The rod takes the force of a gripper's piston to two links that swing the jaws. Datum: the rod's axis, at the height of the link pins.

- Link pins: hardened dowels 3 m6 × 14, at 9.9 mm each side; links 6 mm wide with Ø5.2 ends
- Guide: bush of 8 mm bore, with an O-ring below it
- Piston: seat Ø8, resting on the rod's end 26.2 mm above the pins; an M5 × 20 screw passes 4.2 mm of piston and must catch while a spring still holds the piston 8.4 mm off
- Room: slot 15 mm wide, its roof 2.9 mm above the pins at the top of the stroke
- Jaws fully open: each jaw's back slopes 15° down toward the centre, 2.8 mm above a pin that lies 3.2 mm outboard of and 5.1 mm below the rod's
- Jaws shut, at the top of the stroke: each jaw's back curves up into a step outboard of the head, with an inside radius of 3.1 mm centred 9.7 mm from the rod's axis and 0.1 mm below its pins
- Pull up to 717 N; greased
- 1,500 a year

Shank and cross head are one piece, so no joint sits between them. I mill it from 42CrMo4 flat bar, bought tempered, then turn the shank and grind it to 7.98 mm for the bush. A 1 mm relief under the shank lets the grinding wheel run out.

The head is 25 × 14.8 × 5.2 mm. It rises 2.6 mm above the pins, under a roof at 2.9 mm. Its lower corners have a 3 mm radius; left square, they would strike the jaws by about 0.25 mm when open and 0.7 mm when shut. Forks 6.2 mm wide take the links and leave prongs of 4.3 mm, bored 2.98 mm so that the dowels press in.

The M5 thread is 17.2 mm deep. With the piston 8.4 mm off its seat, the screw still has over 7 mm of thread to draw it down. Round the thread the shank keeps 30 mm², so 717 N gives 24 MPa.

CAD program (build123d, mm):

```python
"""Piston rod."""

from math import cos, radians, sin, sqrt, tan
from build123d import *

HEIGHT = 41.3
EDGE = 0.3
MOUTH = 0.2
PITCH = {2.5: 0.45, 3: 0.5, 4: 0.7, 5: 0.8}
DRILL_POINT = 140
PIVOT_X = 28
PIVOT_Z = 13.1
SHUT_ANGLE = -3
DOWEL_HOLE_D = 2.98
JAW_EYE = (-18.2, -10.4)
LINK_L = 6
LINK_END_D = 5.2
LINK_W = 6
FORK_W, FORK_R = LINK_W + 0.2, 1.6
FORK_END = LINK_END_D / 2 + 1.2
HEAD_EYE_X, HEAD_R, HEAD_CORNER_R, HEAD_W = 9.9, 2.6, 3, 14.8
HEAD_L = 2 * (HEAD_EYE_X + HEAD_R)


def jaw_eye(angle):
    """Where the right jaw's link pin lies (x, z) when the jaw is opened by angle."""
    (x, z), a = JAW_EYE, radians(angle)
    return PIVOT_X + x * cos(a) - z * sin(a), PIVOT_Z + x * sin(a) + z * cos(a)


def head_z(angle):
    """The height of the head's pins at that jaw angle."""
    x, z = jaw_eye(angle)
    return z + sqrt(LINK_L**2 - (HEAD_EYE_X - x) ** 2)


SEAT_Z = HEIGHT - 5.2
SPIGOT_L = 3
STOP_H = 0.5
PISTON_T = 3.6
PISTON_Z = SEAT_Z - SPIGOT_L - STOP_H - PISTON_T
CUP_HUB_Z = 3.8
PISTON_THREAD = 5
GUIDE_D = 8
ROD_D, ROD_END_D, ROD_LEAD, ROD_TAP, ROD_DRILL = GUIDE_D - 0.02, 7.2, 1, 17.2, 18.5
ROD_SEAT_DEPTH = 3
ROD_RELIEF_D, ROD_RELIEF_W = 7.7, 1  # run-out for the grinding wheel
ROD_END_Z = PISTON_Z + CUP_HUB_Z + ROD_SEAT_DEPTH
ROD_TOP = round(ROD_END_Z - head_z(SHUT_ANGLE), 2)  # from the head's pins


def point_length(d):
    """The length of a drill's point."""
    return d / 2 / tan(radians(DRILL_POINT / 2))


def hole(*steps, mouth=0.0, point=False):
    """A stepped hole down from z = 0: (diameter, depth) from the mouth inward."""
    r = steps[0][0] / 2
    outline, z = [(0, 0), (r + mouth, 0)], -mouth
    for d, depth in steps:
        outline += [(d / 2, z), (d / 2, -depth)]
        z = -depth
    outline.append((0, z - point * point_length(steps[-1][0])))
    with BuildPart(mode=Mode.PRIVATE) as tool:
        with BuildSketch(Plane.XZ):
            Polygon(*dict.fromkeys(outline), align=None)
        revolve(axis=Axis.Z)
    return tool.part


def tapped(d, tap, drill, mouth=MOUTH, point=True):
    """A blind tapped hole, plain at its major diameter."""
    return hole((d, tap), (d - PITCH[d], drill), mouth=mouth, point=point)


def head_outline():
    """The cross head from the front; its lower corners are rounded to clear the jaws."""
    with BuildSketch(mode=Mode.PRIVATE) as outline:
        Rectangle(HEAD_L, 2 * HEAD_R)
        fillet(outline.vertices().group_by(Axis.Y)[0], HEAD_CORNER_R)
    return outline.sketch


r = ROD_D / 2
with BuildPart() as rod:
    extrude(Plane.XZ * head_outline(), HEAD_W / 2, both=True)
    chamfer(rod.edges().filter_by(Axis.X).group_by(Axis.Z)[-1], EDGE)  # lead-in to the slot
    with BuildSketch(Plane.XZ):
        neck = [(0, 0), (ROD_RELIEF_D / 2, 0), (ROD_RELIEF_D / 2, HEAD_R + ROD_RELIEF_W), (r, HEAD_R + ROD_RELIEF_W)]
        Polygon(*neck, (r, ROD_TOP - ROD_LEAD), (ROD_END_D / 2, ROD_TOP), (0, ROD_TOP), align=None)
    revolve(axis=Axis.Z)
    with Locations((0, 0, ROD_TOP)):
        add(tapped(PISTON_THREAD, ROD_TAP, ROD_DRILL), mode=Mode.SUBTRACT)

    # Forks for the links, and the holes of their pins
    with BuildSketch():
        with Locations(*[(s * (HEAD_EYE_X + FORK_END), 0) for s in (-1, 1)]):
            RectangleRounded(4 * FORK_END, FORK_W, FORK_R)
    extrude(amount=HEAD_R, both=True, mode=Mode.SUBTRACT)
    with Locations(*[Location((s * HEAD_EYE_X, -t * HEAD_W / 2, 0), (t * 90, 0, 0)) for s in (-1, 1) for t in (-1, 1)]):
        add(hole((DOWEL_HOLE_D, HEAD_W), mouth=MOUTH), mode=Mode.SUBTRACT)

result = rod.part
```
